We read the drive screw's angle with a magnetic encoder, and need something to hold the magnet on the screw's lower end. The same piece has to clamp the motor's hub up against a bearing. It turns at up to 1400 rpm. 300 gripper sets a year, one in each.

Take the hub's lower face as zero and measure downward. The magnet is 6 mm across and 2.5 mm thick, magnetised across its diameter, and its free face must stand at 4.3 mm, on the axis; the encoder board's face is 2.5 mm below that. The screw's end lies 0.3 mm up inside the hub's 8 mm bore and has an M3 thread, 6.1 mm deep. The magnet ring of the motor surrounds you with a 17 mm bore down to 3.1 mm. Nothing near the small magnet may disturb its field.

Steel round the magnet would draw off the field that the encoder reads, so I choose brass, turned in one piece with its stud.

The body is 11 mm across and 4.3 mm long. Its flat shoulder bridges the 8 mm bore and clamps the hub. The M3 stud is 5.5 mm long. With 0.3 mm lost to the gap it enters the screw by 5.2 mm and cannot bottom in the 6.1 mm thread. A relief, 2.3 mm across and 1 mm long, lets the thread run out before the shoulder, so that the shoulder seats fully.

The magnet's seat is 6.05 mm across and 2.5 mm deep, which puts the magnet flush with the end face and leaves room for adhesive. Seat and stud are turned about one axis, which keeps the magnet centred over the encoder. Two flats, 10 mm apart, take the tightening torque.

The part in OpenSCAD (millimetres):

```openscad
/* Magnet holder. Here z points up, and the hub's lower face, zero in the brief, lies at z = 15 (HUB_Z). */

$fn = 96;

RELIEF_D = 2.3;  // behind an M3 stud
RELIEF_L = 1;
LEAD_IN = 0.3;
HUB_Z = 15;
MAGNET_H = 2.5;
MAGNET_Z = 10.7;
MAGNET_SEAT = 6.05;
HOLDER_D = 11;
HOLDER_FLATS = 10;
HOLDER_FLATS_H = 2;
HOLDER_STUD = 5.5;
SIDES = [1, -1];
eps = 0.01;


// A piece about z from its half section, as [diameter, z].
module turned(profile) {
    rotate_extrude()
        polygon([for (p = profile) [p[0] / 2, p[1]]]);
}


// A hole up from z = 0, opened at 90 degrees to mouth.
module hole(d, depth, mouth) {
    turned([
        [0, -eps],
        [mouth + 2 * eps, -eps],
        [d, (mouth - d) / 2],
        [d, depth],
        [0, depth]
    ]);
}


// The half section of an M3 stud with its relief and its point.
function stud(shoulder, length) =
    let (end = shoulder + length)
    [
        [RELIEF_D, shoulder],
        [RELIEF_D, shoulder + RELIEF_L],
        [3, shoulder + RELIEF_L],
        [3, end - 0.4],
        [2.2, end],
        [0, end]
    ];


module holder() {
    difference() {
        turned(concat(
            [[0, MAGNET_Z], [HOLDER_D, MAGNET_Z], [HOLDER_D, HUB_Z]],
            stud(HUB_Z, HOLDER_STUD)
        ));

        for (s = SIDES)
            translate([s * HOLDER_FLATS - HOLDER_FLATS / 2, -HOLDER_D / 2, MAGNET_Z - eps])
                cube([HOLDER_FLATS, HOLDER_D, HOLDER_FLATS_H + eps]);

        translate([0, 0, MAGNET_Z])
            hole(MAGNET_SEAT, MAGNET_H, MAGNET_SEAT + 2 * LEAD_IN);
    }
}

holder();
```
